Background: a trolley's deck, 1,470 x 2,220 mm, carries an exchangeable plate with the supports for one type of car part of up to 25 kg. 60 a year, in a press shop.

Positions (x across, y along) from the plate's middle, in mm:
- To the deck: M8 at ±450, ±550. A 12 mm round pin at 0, -130 and a diamond pin at 0, 300 repeat its place within 0.05 mm.
- Supports stand on top, held by M10 countersunk screws from below, at -500, -830; -380, -445; -480, -445; -250, -220; 265, -895; 335, -895; 295, 980; 365, 980. The plate must still lie flat.
- Six handles with M8 screws 240 apart: across at 0, -960 and 0, 1,010; along at ±560, -700 and ±560, 780.
- An earth lead comes up at 120, 500 and ends on an M5 earthing stud, welded on top of the plate at 120, 570.
- Supports must be earthed through the plate.
- Keep it well under 220 kg.

The plate lies flat on the deck, so it needs thickness for its screws more than for strength. 12 mm S235 is enough: the M10 heads sink 5.7 mm into the underside and leave 6.3 mm above, and the handles' M8 threads get 12 mm.

To hold all supports and handles I make it 1,280 x 2,160 mm. As a full rectangle that weighs 260 kg. Nothing stands at the sides of the middle, so the plate narrows there to 600 mm over a length of 720, and five long slots are cut between the supports. That brings it to about 188 kg. The earth lead comes up through one of the slots. Inner and outer corners have a radius of 60 mm.

The plate is hoisted by four lugs, and the handles only steer it: without lugs, even six people at the handles would lift 31 kg each, without the supports. Each lug is of 12 mm S235, 60 x 60 mm with a round top and a 22 mm hole for a shackle, and is welded upright on top at ±590, ±450 with 5 mm fillets. The lugs point to the middle, so that slings from a hook above it pull along them and don't bend them sideways. The car part comes off first. The lugs add 1.1 kg, which makes about 189 kg.

Laser cutting gives the outline and slots in one pass, with no tool to pay for when the next car part needs another pattern. The holes are drilled, countersunk and tapped afterwards. The two pin holes are reamed to 12.02 mm. Only then are the lugs welded on, as the plate lies on its top to be countersunk, and its underside is checked for flatness. The earthing stud is a bought part, welded on before painting and not drawn here. The stud's contact face and the supports' seats stay free of paint for the earth path.

CAD program (CadQuery, mm):

```python
"""Fixture plate."""

import math
import cadquery as cq

PLATE_W, PLATE_L, PLATE_T, WAIST_W, WAIST_L = 1280, 2160, 12, 600, 720
PLATE_SLOTS = [((-120, -660), 700, 150), ((30, -330), 400, 110), ((0, 120), 300, 110), ((0, 480), 360, 110), ((120, 790), 640, 110)]
PLATE_SCREWS, PLATE_DOWELS = (900, 1100), [(0, -130), (0, 300)]
HANDLE_SPAN = 240
HANDLES = [(0, -960, 0), (0, 1010, 0), *((x, y, 90) for x in (-560, 560) for y in (-700, 780))]
POST_AT = (-500, -830)
REST_AT = (-250, -220)
BRIDGE_AT = (-430, -445)
BRIDGE_SPAN = 100
PADS = [(300, -895), (330, 980)]
LUG, LUG_T, LUG_HOLE, LUG_SPAN = 60, 12, 22, (1180, 900)  # they take a hoist's shackles
CLEAR = {3: 3.4, 4: 4.5, 5: 5.5, 6: 6.6, 8: 9, 10: 11, 12: 13.5, 16: 17.5, 20: 22}
SINK = 2.24  # a countersunk head, in diameters
TIGHT = 0.02


def ring(count, pcd, start=0, at=(0, 0)):
    return [(at[0] + pcd / 2 * math.cos(a), at[1] + pcd / 2 * math.sin(a)) for a in (math.radians(start + 360 * k / count) for k in range(count))]


def corners(w, h, at=(0, 0)):
    return [(at[0] + i * w / 2, at[1] + j * h / 2) for i, j in ((1, 1), (-1, 1), (-1, -1), (1, -1))]


def handle_screws():
    return [spot for x, y, turn in HANDLES for spot in ring(2, HANDLE_SPAN, turn, (x, y))]


PAD_TAPS = [(-35, 0), (35, 0)]
PAD_SCREWS = [(x + dx, y) for x, y in PADS for dx, _ in PAD_TAPS]
RESTS = [*ring(2, BRIDGE_SPAN, 0, BRIDGE_AT), REST_AT]

x, y, waist_x, waist_y, r = PLATE_W / 2, PLATE_L / 2, WAIST_W / 2, WAIST_L / 2, 60
side = [(x, -y), (x, -waist_y), (waist_x, -waist_y), (waist_x, waist_y), (x, waist_y), (x, y)]
plate = (
    cq.Workplane("XY")
    .polyline(side + [(-a, -b) for a, b in side])
    .close()
    .extrude(PLATE_T)
    .edges("|Z")
    .fillet(r)
)

for at, w, h in PLATE_SLOTS:
    plate = plate.cut(cq.Workplane("XY").center(*at).slot2D(w, h).extrude(PLATE_T))

plate = (
    plate.faces(">Z")
    .workplane(origin=(0, 0, 0))
    .pushPoints(corners(*PLATE_SCREWS))
    .hole(CLEAR[8])
    .pushPoints(PLATE_DOWELS)
    .hole(12 + TIGHT)
    .pushPoints(handle_screws())
    .hole(8)
)

# countersunk from below, where the workplane's y is turned over
plate = (
    plate.faces("<Z")
    .workplane(origin=(0, 0, 0))
    .pushPoints([(x, -y) for x, y in [POST_AT, *RESTS, *PAD_SCREWS]])
    .cskHole(CLEAR[10], SINK * 10, 90)
)

for x, y in corners(*LUG_SPAN):  # the lugs point to the middle; they are welded on top, and drawn into the plate to be one with it
    upright = cq.Plane(origin=(x, y, PLATE_T), xDir=(x, y, 0), normal=(y, -x, 0))
    lug = (
        cq.Workplane(upright)
        .moveTo(-LUG / 2, -PLATE_T / 2)
        .lineTo(LUG / 2, -PLATE_T / 2)
        .lineTo(LUG / 2, LUG / 2)
        .threePointArc((0, LUG), (-LUG / 2, LUG / 2))
        .close()
        .moveTo(0, LUG / 2)
        .circle(LUG_HOLE / 2)
        .extrude(LUG_T / 2, both=True)
    )
    plate = plate.union(lug)

result = plate
```
